Inside a tablet press's powder feeder, one intermediate gear passes the drive from the stirrer shaft to two paddle shafts. Measured from its own fixed 12 mm pin, the stirrer's steel gear (module 2, 50 teeth, 60 rpm) is 130 mm away and the two steel pinions (module 2, 24 teeth) are 104 mm away; it turns on a pressed-in plastic bush of 18 mm outside diameter and 9.9 mm length, in a room 10 mm high and 166 mm across. A safety coupling on the stirrer shaft slips at 40 N·m, the gears run without oil because food powder passes through the same feeder, and with two feeders per press 120 gears are needed a year.

The centre distances fix the teeth: 130 mm to a 50-tooth gear and 104 mm to a 24-tooth pinion both give 80 teeth of module 2. At 164 mm over the tips it clears its room by 1 mm. The width is 9.6 mm, so that the 9.9 mm bush stands 0.15 mm proud of each face and keeps the gear off the floor and top of its room. The bush leaves 0.1 mm of end play in the 10 mm height.

All three mates are steel and there is no oil, so this gear is aluminium bronze CuAl10: steel on steel would seize sooner when dry. It is also strong enough. When the coupling slips, the tooth force is 40 / 0.05 = 800 N. On one tooth that bends the root with 800 / (9.6 × 2 × 0.43) = 97 MPa.

The blank is a plain disc, turned and bored, and then hobbed, which is the quick way to cut 80 straight teeth. The 18 mm bore has a 0.5 mm lead-in at both ends for pressing in the bush. The teeth are thinned by 0.16 mm.

The model, in CadQuery:

```python
"""Idler gear, about its pin's axis; z = 0 at the feeder's underside, 25 mm below the floor of the gear room."""

import math
import cadquery as cq


def polar(radius, angle):
    return radius * math.cos(math.radians(angle)), radius * math.sin(math.radians(angle))


GEAR_FLOOR_Z, GEAR_TOP_Z = 25, 35  # floor and top of the gear room
FEEDER_MODULE = 2
IDLER_TEETH = 80
FEEDER_GEAR_Z = (GEAR_FLOOR_Z + 0.2, GEAR_TOP_Z - 0.2)
IDLER_BUSH_SEAT = 18
LEAD_IN = 0.5


def gear_outline(module, teeth, backlash, z=0):
    """Involute teeth of 20 degrees, one of them on +x."""
    radius, pressure = module * teeth / 2, math.radians(20)
    base, root, tip = radius * math.cos(pressure), radius - 1.25 * module, radius + module

    def half_tooth(r):
        roll = math.acos(min(base / r, 1))
        return math.degrees(math.pi / 2 / teeth - backlash / 2 / radius + math.tan(pressure) - pressure - math.tan(roll) + roll)

    radii = [root + (tip - root) * part for part in (0, 0.15, 0.4, 0.7, 1)]
    step = 360 / teeth
    sketch = cq.Workplane("XY", origin=(0, 0, z)).moveTo(*polar(root, -half_tooth(root)))
    for k in range(teeth):
        middle = step * k
        rising = [polar(r, middle - half_tooth(r)) for r in radii]
        falling = [polar(r, middle + half_tooth(r)) for r in reversed(radii)]
        sketch = (
            sketch.spline(rising[1:], includeCurrent=True)
            .threePointArc(polar(tip, middle), falling[0])
            .spline(falling[1:], includeCurrent=True)
            .threePointArc(polar(root, middle + step / 2), polar(root, middle + step - half_tooth(root)))
        )
    return sketch.close()


gear = (
    gear_outline(FEEDER_MODULE, IDLER_TEETH, 0.08 * FEEDER_MODULE, z=FEEDER_GEAR_Z[0])
    .extrude(FEEDER_GEAR_Z[1] - FEEDER_GEAR_Z[0])
    .faces(">Z")
    .workplane(origin=(0, 0, 0))
    .hole(IDLER_BUSH_SEAT)
    .edges("%CIRCLE")
    .edges(cq.selectors.RadiusNthSelector(0))
    .chamfer(LEAD_IN)
)

result = gear
```
